The rear wall of a bench instrument closes it, supports the edge of its lid and must come off for service once the end covers are off. Measure from the middle of its bottom edge and from its outer face. The base plate is 6.5 mm thick and has a recess 226.4 wide and 6 deep for the wall, whose face finishes flush. M2.5 threads wait 6 mm behind that face at x −101, 0 and 101, in the base at z 3.25 and in an inner deck at z 96. End covers of 0.8 mm sheet overlap the wall from x ±113.2 outward, flush with it, and are fixed by M3 screws at x ±119.5, z 18 and 125. The lid's underside lies at z 137.2, with M3 screws at x −101, 0 and 101, 3 mm behind the face. The frame is earthed through its joints. Yearly need: 200.

A 6 mm plate fills the base's recess and is thick enough to take the lid's M3 threads in its top edge, with 1.5 mm of metal on each side. Bent sheet would need added nuts there. I mill it from 6061-T6 and nickel-plate it, so that the joints conduct.

The panel is 248 mm long and runs on behind the end covers. Beyond x ±113 its face is cut back by 0.8 mm, so the sheet lies flush with a 0.2 mm seam. In the same stretch the bottom 6.5 mm is cut away to pass over the base, with round corner reliefs of 2.5 mm radius.

The six fixing screws sink into counterbores 2.5 deep, the height of an M2.5 head, and 3.5 mm remains beneath. The end covers' threads go right through the wall, so they are easy to tap and clean.

The part in CadQuery (millimetres):

```python
"""Rear panel."""

import cadquery as cq

SIDES = (-1, 1)
PITCH = {2: 0.4, 2.5: 0.45, 3: 0.5, 4: 0.7, 5: 0.8, 8: 1}  # M8 is fine
CLEAR = {2: 2.2, 2.5: 2.7, 3: 3.4, 4: 4.5}
COUNTERBORE = {2.5: 5, 3: 6}
HEIGHT = 138
SHEET = 0.8
WALL_TOP = HEIGHT - SHEET
BASE_T = 6.5
PANEL_T, PANEL_FACE = 6, 226
PANEL_L = 248  # runs on behind the end covers
PANEL_SCREW_X = (-101, 0, 101)
DECK_MID = 96
RELIEF_R = 2.5
PANEL_SCREW_Z, PANEL_SINK = (BASE_T / 2, DECK_MID), 2.5
END_SCREW_X, END_SCREW_Z = 119.5, (18, 125)


def tapped(d, depth):
    """A cutter for a tapped hole, going down from the origin."""
    drill = d - PITCH[d]
    drill_depth = depth + 3 * PITCH[d]
    return (
        cq.Workplane("XZ")
        .polyline([
            (0, 0),
            (d / 2, 0),
            (d / 2, -depth),
            (drill / 2, -depth),
            (drill / 2, -drill_depth),
            (0, -drill_depth - 0.3 * drill),
        ])
        .close()
        .revolve(360, (0, 0, 0), (0, 1, 0))
    )


def panel_blank():
    """The outer face lies on y = 0 and looks toward -y."""
    end, face = PANEL_L / 2, PANEL_FACE / 2
    panel = (
        cq.Workplane("XZ")
        .moveTo(face, 0)
        .lineTo(face, BASE_T)
        .threePointArc((face + RELIEF_R, BASE_T + RELIEF_R), (face + 2 * RELIEF_R, BASE_T))  # corner reliefs
        .lineTo(end, BASE_T)
        .lineTo(end, WALL_TOP)
        .lineTo(-end, WALL_TOP)
        .lineTo(-end, BASE_T)
        .lineTo(-face - 2 * RELIEF_R, BASE_T)
        .threePointArc((-face - RELIEF_R, BASE_T + RELIEF_R), (-face, BASE_T))
        .lineTo(-face, 0)
        .close()
        .extrude(-PANEL_T)
    )
    # rebates for the end covers
    panel = (
        panel.copyWorkplane(cq.Workplane("XZ"))
        .pushPoints([(s * (face + end) / 2, WALL_TOP / 2) for s in SIDES])
        .rect(end - face, WALL_TOP)
        .cutBlind(-SHEET)
    )
    panel = (
        panel.copyWorkplane(cq.Workplane("XZ"))
        .pushPoints([(x, z) for x in PANEL_SCREW_X for z in PANEL_SCREW_Z])
        .cboreHole(CLEAR[2.5], COUNTERBORE[2.5], PANEL_SINK)
    )
    panel = (
        panel.copyWorkplane(cq.Workplane("XZ"))
        .pushPoints([(s * END_SCREW_X, z) for s in SIDES for z in END_SCREW_Z])
        .hole(3)
    )
    for x in PANEL_SCREW_X:
        panel = panel.cut(tapped(3, 6.5).translate((x, PANEL_T / 2, WALL_TOP)))
    return panel


result = panel_blank()
```
